- Protects a soft lithium pack from the screw heads in the plate above it, on a quadcopter.
- Datum: plate centre, on its underside; +y to the rear.
- Plate: 126 mm square, its corners cut off by 17.5 mm along each side.
- Pack: 105 × 35 mm, lying crosswise, centred at (0, 35). From its pad to the plate is 39 mm; leave 35 for pack and straps.
- M2.5 heads, 4.5 across and 2.5 high: (±34.6, 49.5), (±49.5, 34.6), (±44.5, 59.4), (±59.4, 44.5).
- M3 head, 5.7 across and 1.65 high: (0, 21.6).
- Cable tie, 2.5 wide and 1 thick: along x = 0 from y = 36 to 56.
- Leg fittings reach y = 17.3; posts, 5 mm across, stand at (±24.5, 13) and (±24.5, 57).
- Packs slide in and out sideways after each flight.
- 1,000 a year.

A pack that slides past steel screw heads will be cut sooner or later. The highest head is 2.5 mm, so a 3 mm layer stands 0.5 mm above it and still leaves 36 mm for the pack. Closed-cell foam is soft, light and cheap. It is cut flat with a steel-rule die and held by adhesive on one face.

The strip is 126 mm wide, out to the plate's edges and 10.5 mm past the pack at each end. Its rear corners are cut along the plate's. It runs from y = 18.5 to 54, between the leg fittings and the rear posts, and covers the pack's depth but for 1 mm at the front.

Every head in that area gets an opening: 6 mm holes at (±49.5, 34.6), 6 mm notches in the rear edge for the pair at y = 49.5, and a 7 mm notch in front for the M3 head. A 6 mm notch from the rear clears the tie. The neck left in the middle is 8.9 mm, enough to keep the strip in one piece while it is stuck on. Corners are rounded by 2 mm.

The heads at (±59.4, 44.5) set the width. They lie in the pack's way, and a 112 mm strip would stop about 1 mm short of them, so a pack going in would meet steel before it met foam. At 126 mm the foam begins 1.35 mm outside them. A notch from each end clears these heads by 0.75 mm, as the 6 mm holes do theirs. Its rear side slants out to meet the cut corner squarely; a straight one would leave a sharp point of foam, which a pack could catch and peel off.

Packs must go in level. Behind these two heads the plate's cut corner leaves no room for foam as far out as the steel, so a pack held with its rear edge high can still touch them.

CAD program (build123d, mm):

```python
"""Battery guard. z = 0 is its lower face; the plate's underside is at z = 3."""

import math
from build123d import *

CLAMP_PITCH = 21
ROOT_CLAMPS = (59.5, 73.5)
BODY_CLIP = 17.5  # cut off the plate's corners
GUARD_W, GUARD_FRONT, GUARD_REAR, GUARD_T, GUARD_HOLE = 126, 18.5, 54, 3, 6  # foam roof of the bay, thicker than the screw heads in it
PDB_HOLE_R = 30.5 / math.sqrt(2)  # the 30.5 mm pattern, set on its corner
POWER_MODULE, POWER_MODULE_Y = (22, 18, 9), 46
CUT = Mode.SUBTRACT


def on_arm(angle, r, side=0.0, z=0.0):
    return (Rot(0, 0, angle) * Pos(r, side, z)).position


def guard_outline():
    """Notched for the board's screw, the power module's tie and the clamp screws at its rear and ends."""
    screw, r = on_arm(45, ROOT_CLAMPS[0], CLAMP_PITCH / 2), GUARD_HOLE / 2
    end, corner = on_arm(45, ROOT_CLAMPS[1], -CLAMP_PITCH / 2), GUARD_W - BODY_CLIP  # x + y = corner along the plate's cut corner
    half = [(r + 0.5, PDB_HOLE_R + r + 0.5), (r + 0.5, GUARD_FRONT), (GUARD_W / 2, GUARD_FRONT),
            (GUARD_W / 2, end.Y - r), (end.X - r, end.Y - r), (end.X - r, end.Y + r / 2), (end.X, corner - end.X), (corner - GUARD_REAR, GUARD_REAR),
            (screw.X + r, GUARD_REAR), (screw.X + r, screw.Y - r), (screw.X - r, screw.Y - r), (screw.X - r, GUARD_REAR),
            (r, GUARD_REAR), (r, POWER_MODULE_Y - POWER_MODULE[1] / 2 - r)]
    return half + [(-x, y) for x, y in reversed(half)]


GUARD_HOLES = [(s * p.X, p.Y) for p in [on_arm(45, ROOT_CLAMPS[0], -CLAMP_PITCH / 2)] for s in (-1, 1)]

with BuildPart() as guard:
    with BuildSketch() as face:
        Polygon(*guard_outline(), align=None)
        fillet(face.vertices(), GUARD_HOLE / 3)
        with Locations(*GUARD_HOLES):
            Circle(GUARD_HOLE / 2, mode=CUT)
    extrude(amount=GUARD_T)

result = guard.part
```
